- Houses a water wheel and its gear stack, which time the turns of a pool cleaner. Always flooded, with fine grit.
- Heights are from the plate on which it stands. Low fences on the plate leave 101.3 × 52.8 mm. The plate has a dimple, 4 mm wide and 0.8 deep, midway between the two shafts.
- Two steel shafts, 3 mm in diameter and 26.8 mm apart on the long centre line, start at 2.5 mm and are knurled over their lowest 4.5 mm. Seen from above with the rear at the top, the wheel's shaft is 53.2 mm from the left fence and the other 26.4 mm. Gear loads press on them sideways with up to 15 N.
- The water wheel, 36 mm across, has paddles from 3.5 to 9.6 mm; its hub may rest at 7 mm, and below it the paddles leave 9.4 mm free round the shaft. The lowest gear on the other shaft rests at 12.4 mm. The large gears on both shafts are 45.1 mm across.
- About 2 litres a minute come from the rear and must strike the paddles near their tips.
- A lid closes at 33 mm, with a spigot 98 × 49.5 mm and 2.3 deep, corners about 22 mm in radius. It steadies the upper ends of both shafts. Its outlet pipe, 12 mm wide, stands 37.2 mm to the right of the wheel's shaft and draws from 4 mm.
- Yearly need: 20,000.

This is a cup that holds two shafts true and aims one jet. ABS moulds it accurately and shrinks little, which keeps the gear centres. The walls are about 2.2 mm and the floor 2 mm, with draft so that the cup leaves its core.

Each shaft is pressed into a 7 mm post with a hole of 2.975 mm. The posts end at 7 and 12.4 mm, and so also carry the wheel and the lowest gear.

The jet is a 5 mm hole through the rear wall, 14.5 mm to the side of the wheel's shaft, so it meets the outer part of the paddles. Its lower edge is 1.8 mm above the case's floor. There it sweeps grit along toward the outlet instead of letting it settle under the wheel. A side core forms it.

The rim is recessed by 2.5 mm to take the lid's spigot with 0.15 mm a side. The gate sits under the floor, over the plate's dimple, so that its stub cannot tilt the case.

The model, in CadQuery:

```python
"""Timer case, placed as in the cleaner: the plate on which it stands is at z = 63, and the rear is toward +y."""

import cadquery as cq

DRAFT = 0.7
TIGHT = 0.025
FLOOR_Z = 60
PLATE = 3
FLOOR_TOP = FLOOR_Z + PLATE
MODULE = 1
PINION = 12
DRIVE_TEETH = 52
REAR_Y = 91
MEDIUM_X = -6
VALVE_X = -38
SPINDLE_X = MEDIUM_X + MODULE * (PINION + DRIVE_TEETH) / 2
AXLE = 3
AXLE_SEAT = 4.5
TIMER_MODULE = 0.8
TIMER_TEETH = 55
WHEEL_X = VALVE_X + TIMER_MODULE * (PINION + TIMER_TEETH) / 2
WHEEL_R = 18
TIMER_GEAR_Z = 75.5
LID_Z = 96
TIMER_HALF = 24
TIMER_SHAFT_Z = 65.5

WHEEL_AT, VALVE_AT = (WHEEL_X, REAR_Y), (VALVE_X, REAR_Y)

MIDDLE_DRAFT = 0.55
TIMER_END = SPINDLE_X + 8.5
TIMER_FLOOR = FLOOR_TOP + 2
TIMER_START = VALVE_X - TIMER_HALF
TIMER_POSTS = [(WHEEL_AT, TIMER_SHAFT_Z + AXLE_SEAT), (VALVE_AT, TIMER_GEAR_Z - 0.1)]


def drafted(start, end, draft, inset):
    """The timer's outline, moved inward by inset, drawn from level start to level end, narrowing by the draft."""
    outline = (
        cq.Sketch()
        .rect(TIMER_END - TIMER_START - 2 * inset, 2 * (TIMER_HALF - inset))
        .vertices()
        .fillet(21 - inset)
    )
    return (
        cq.Workplane("XY", origin=((TIMER_START + TIMER_END) / 2, REAR_Y, start))
        .placeSketch(outline)
        .extrude(end - start, taper=draft)
    )


case = (
    drafted(LID_Z, FLOOR_TOP, MIDDLE_DRAFT, inset=-2.5)
    .cut(drafted(LID_Z - 2.5, TIMER_FLOOR, MIDDLE_DRAFT, inset=-0.3))
    .cut(drafted(LID_Z, LID_Z - 2.5, 1, inset=-0.9))
)

for at, top in TIMER_POSTS:
    post = cq.Workplane("XY", origin=(*at, TIMER_FLOOR)).circle(7 / 2).extrude(top - TIMER_FLOOR, taper=DRAFT)
    bore = cq.Workplane("XY", origin=(*at, TIMER_SHAFT_Z)).circle((AXLE - TIGHT) / 2).extrude(top - TIMER_SHAFT_Z)
    case = case.union(post).cut(bore)

# The hole that aims a jet at the timer wheel's paddles, low enough to sweep the floor.
timer_jet = (
    cq.Workplane("XZ", origin=(WHEEL_X + WHEEL_R - 3.5, REAR_Y + TIMER_HALF - 1.5, TIMER_FLOOR + 4.3))
    .circle(5 / 2)
    .extrude(-(1.5 + 5))
)
case = case.cut(timer_jet)

result = case
```
